- Ties the two uprights of a conveyor stand together; there are two in each stand.
- At each end it is welded to an upright tab, 38.1 mm wide and 120.6 mm high. The tabs' inner faces are 540.8 mm apart.
- Each tab is bolted on 45.7 mm above and below its middle. Flanged nuts up to 21.8 mm across sit on the same face as this part, and must stay clear of it.
- Load: a 300 N sideways shove at belt height, shared by three stands. Each end of the part then takes about 13 N m in the vertical plane across the bed.
- Dry indoor floor, swept by hand. 1800 needed a year.

A tie that also resists racking needs bending depth in the vertical plane, but only 69 mm is free between the nuts. An angle laid with its heel to one side uses that height well: two legs of 47.6 mm at 45 degrees span 67 mm, and end about 1 mm short of each nut in height. Their tips also stand to one side of the nuts, so the nearest gap is more than 8 mm. In the other direction they take 33 mm, within the tab's 38.1 mm.

Set that way, the section also bends about its stiffer axis. With a modulus of some 2600 mm³, the 13 N m gives 5 MPa.

It is laser-cut from 2.66 mm S235 and bent once. Tube would also do, but an open angle has no inside to rust and can be coated all over.

The length is the full 540.8 mm between the tabs, so the square-cut ends butt on them for welding. There are no holes: every bolt goes through the tabs.

The part in CadQuery (millimetres):

```python
"""Rung. Drawn with its legs along x and z; in the stand it is turned 45 degrees about y, so that one leg slopes up from the heel and the other down."""

import cadquery as cq

GA12 = 2.66
PLATE_THIN = 4.76
HALF = 241.3  # 19 in between frames
FLANGE = 41.3
OUTSIDE = HALF + FLANGE
PIVOT_SHEET = PLATE_THIN
RUNG_LEG = 47.6
UPRIGHT_Y = OUTSIDE - PIVOT_SHEET
TAB_Y = UPRIGHT_Y - GA12
RUNG_LENGTH = 2 * (TAB_Y - PLATE_THIN)

length = RUNG_LENGTH
width = RUNG_LEG
reach = RUNG_LEG

result = (
    cq.Workplane("XZ")
    .moveTo(2 * GA12, 0)
    .lineTo(width, 0)
    .lineTo(width, GA12)
    .lineTo(2 * GA12, GA12)
    .tangentArcPoint((GA12, 2 * GA12), relative=False)
    .lineTo(GA12, reach)
    .lineTo(0, reach)
    .lineTo(0, 2 * GA12)
    .tangentArcPoint((2 * GA12, 0), relative=False)
    .close()
    .extrude(length / 2, both=True)
)
```
